On a tracked robot, a beam along each side carries the wheels and must be tied to the hull at more places than its two main cross members. The hull's wall and the beam's inner face are parallel and 95 mm apart. The beam is 50 mm wide and 80 mm high. The tie meets it at mid-height, and a stiff post backs the hull's wall at the same spot. The track's horns pass 65 mm above the beam's centre line. When a wheel group hits its stop, about 6 kN acts upward at the beam's centre, 120 mm from the hull's wall. Mud and snow pack around it. The yearly need is 800.

This is a short cantilever that also has to resist twist as the wheels push forward or back, so I use a closed section: 50 x 50 x 2 mm square tube in S235, sawn square to 95 mm.

The moment at the hull's wall is 6 kN x 120 mm = 720 N m. With a section modulus of about 5,740 mm³, the stress is 125 MPa, against a yield of 235 MPa.

The 50 mm height leaves 15 mm of the beam's side free above and below for a weld all round. It also keeps the top 40 mm below the horns. Both ends are welded against flat faces, which closes the tube against mud. It needs no holes and no machining.

The model, in FreeCAD:

```python
"""Outrigger."""

import FreeCAD as App
import Part
from FreeCAD import Vector

HULL_W = 610
CROSS_TUBE = (50, 50, 2)
TRACK_Y = 425
BEAM = (50, 80, 3)


def tube_radius(section):
    """Outside corner radius of a stock tube."""
    return 1.5 * section[2]


def rounded_bar(length, wide, high, radius):
    """Bar along X, centred on the origin, with rounded long edges."""
    bar = Part.makeBox(length, wide, high, Vector(-length / 2, -wide / 2, -high / 2))
    long_edges = [e for e in bar.Edges if e.BoundBox.XLength > length / 2]
    return bar.makeFillet(radius, long_edges)


section = CROSS_TUBE
length = TRACK_Y - BEAM[0] / 2 - HULL_W / 2

wide, high, wall = section
outside = rounded_bar(length, wide, high, tube_radius(section))
# The bore runs past both ends of the tube
bore = rounded_bar(length + 2 * wide, wide - 2 * wall, high - 2 * wall, tube_radius(section) - wall)
tube = outside.cut(bore)

result = tube
Part.show(result)
```
